A folding six-rotor drone has a hub of two levels, 38 mm apart. This part is the lower one. Positions are from its centre, with arms every 60° from 0°.
- Six arm joints stand on it. Each foot is 32 mm wide, from radius 94 to 134, with M3 screws from below at radii 98 and 130, 13 mm either side of the arm's line.
- Six 6 mm spacers stand at radius 68 on the arm lines, also screwed M3 from below.
- Two leg brackets hang under it at 0° and 180°, on M3 screws from below at radii 88 and 115, 21 mm either side. A leg must come off with the hub closed.
- A circuit board needs an M3 square of 30.5 mm, and a cable passes the centre.
- Each arm can pull outward with 450 N. A hard landing puts 16 N m outboard and 21 N m fore or aft on a bracket.
- Outdoor use, low mass, 300 a year.

Everything here bolts to a flat face, so the part is a plate: phenolic laminate, drilled and routed from cured sheet without tooling.

It is 3 mm thick because of the legs. A landing's 16 N m over screw rows 27 mm apart and 21 N m over 42 mm together pull about 550 N on one screw. Their threads are press nuts in 4.2 mm holes, put in from above, so the pull seats them harder and they stay put when a leg comes off.

The disc is 244 mm across. Six tabs, 36 mm wide, reach radius 134 and give each joint's foot 2 mm on either side. Kite windows between the arms save mass and leave spokes about 28 mm wide. At a spacer's hole, 450 N on (28 − 3.4) × 3 mm is only 6 MPa. Six small chevrons lighten the rim.

All inner corners are rounded, the tightest to 1.1 mm, which a 2 mm cutter can follow. An 8 mm hole at the centre takes the cable.

The model, in CadQuery:

```python
"""Bottom plate."""

from math import cos, radians, sin
import cadquery as cq

ARMS = 6
M3_CLEAR = 3.4
PRESS_NUT_HOLE = 4.2
PLATE_D = 244
BOTTOM_T = 3  # the bottom plate also bears the legs
TAB_R, TAB_W, TAB_CORNER = 134, 36, 2
JOINT_SCREW_R, JOINT_SCREW_Y = (98, 130), 13
POST_R = 68
BOTTOM_KITE = [(35, 3, 3), (68, 23, 4), (86, 14, 4)]
CHEVRON = [(100, 0, 1), (94, 13, 1.1), (116, 0, 1.1)]
CENTRE_D = 8  # cable hole of the bottom plate
STACK = 30.5  # standard square of flight controllers and distribution boards
BRACKET_SCREW_R, BRACKET_SCREW_Y = (88, 115), 21  # driven from below, so that a leg comes off with the hub shut
PITCH_ANGLE = 360 / ARMS


def turned(x, y, angle):
    """The point (x, y) turned about the origin."""
    a = radians(angle)
    return (x * cos(a) - y * sin(a), x * sin(a) + y * cos(a))


def around(points):
    """The points repeated at each arm."""
    return [turned(x, y, k * PITCH_ANGLE) for k in range(ARMS) for x, y in points]


def mirrored(x, y):
    return [(x, y), (-x, y), (-x, -y), (x, -y)]


def outline(corners, thickness):
    """A prism through corners (x, y, radius), counterclockwise."""
    body = cq.Workplane("XY").polyline([c[:2] for c in corners]).close().extrude(thickness)
    for x, y, radius in corners:
        body = body.edges(cq.selectors.NearestToPointSelector((x, y, thickness / 2))).fillet(radius)
    return body


def both_sides(half):
    """The corners of an outline that is symmetric about x, from those on its +y side."""
    return [(x, -y, r) for x, y, r in half if y] + half[::-1]


JOINT_HOLES = [(r, side * JOINT_SCREW_Y) for r in JOINT_SCREW_R for side in (1, -1)]
BRACKET_HOLES = [(r, side * BRACKET_SCREW_Y) for r in BRACKET_SCREW_R for side in (1, -1)]
HUB_HOLES = around(JOINT_HOLES) + around([(POST_R, 0)])
LEG_HOLES = BRACKET_HOLES + [(-x, -y) for x, y in BRACKET_HOLES]
STACK_HOLES = mirrored(STACK / 2, STACK / 2)


def plate_blank(thickness):
    plate = cq.Workplane("XY").circle(PLATE_D / 2).extrude(thickness)
    tabs = cq.Workplane("XY").rect(2 * TAB_R, TAB_W).extrude(thickness)
    for k in range(ARMS // 2):
        plate = plate.union(tabs.rotate((0, 0, 0), (0, 0, 1), k * PITCH_ANGLE))
    return plate.edges("|Z").filter(lambda e: e.Center().Length > TAB_R).fillet(TAB_CORNER)


def plate_window(half, thickness):
    """A window midway between the first two arms."""
    return outline(both_sides(half), thickness).rotate((0, 0, 0), (0, 0, 1), PITCH_ANGLE / 2)


thickness = BOTTOM_T
windows = [plate_window(BOTTOM_KITE, thickness), plate_window(CHEVRON, thickness)]
holes = [(M3_CLEAR, HUB_HOLES + STACK_HOLES), (PRESS_NUT_HOLE, LEG_HOLES), (CENTRE_D, [(0, 0)])]

plate = plate_blank(thickness)
for k in range(ARMS):
    for window in windows:
        plate = plate.cut(window.rotate((0, 0, 0), (0, 0, 1), k * PITCH_ANGLE))
for d, places in holes:
    plate = plate.cut(cq.Workplane("XY").pushPoints(places).circle(d / 2).extrude(thickness))

result = plate
```
